Please design the link that pulls a prosthetic index finger shut. It joins a crank in the palm to the finger's root.

The two pins are parallel, 4 mm thick and 41.4 mm apart. Each turns in a bronze bush, 5.2 mm outside, that is pressed into the link. At the finger the link works inside a slot 2.2 mm wide, whose end, fully rounded across that width, lies 4.76 mm beyond the pin's centre. At the crank it runs between the pin's head and the crank's face, which leave 2.3 mm.

The motor can pull with 500 N when the finger is blocked, and a knock on the back of the finger can push about as hard. The joints only rock, slowly, in grease. We build 150 hands a year with one link in each.

The slot of 2.2 mm sets the thickness: 2 mm leaves 0.1 mm on each side. A flat link of that thickness is a laser-cut piece in alloy steel 42CrMo4. Only the two bush seats need machining afterwards, since they set the 41.4 mm between the pins and the press fit.

The eyes are 7.4 mm across, which leaves 1.1 mm round each bush. To the slot's rounded end there is 1 mm in the middle and 0.4 mm at the link's edges. Their weakest section carries 500 / (2 x 1.1 x 2) = 114 MPa. The bar between them is 4 mm wide, at 63 MPa.

Pushing could buckle so thin a strip. Across its 2 mm it has a second moment of 2.7 mm⁴, and over 41.4 mm it would buckle at about 3,200 N, six times the load. Aluminium would buckle at a third of that, for a saving of about 2 g.

CAD program (CadQuery, mm):

```python
"""Rod."""

import cadquery as cq

ROD_L = 41.4
ROD_T = 2
EYE_R = 3.7
BUSH_D = 5.2

eyes = [(0, 0), (0, ROD_L)]

link = (
    cq.Workplane("XY")
    .pushPoints(eyes)
    .circle(EYE_R)
    .extrude(ROD_T)
    .union(cq.Workplane("XY").center(0, ROD_L / 2).rect(4, ROD_L).extrude(ROD_T))
    .cut(cq.Workplane("XY").pushPoints(eyes).circle(BUSH_D / 2).extrude(ROD_T))
)

result = link
```
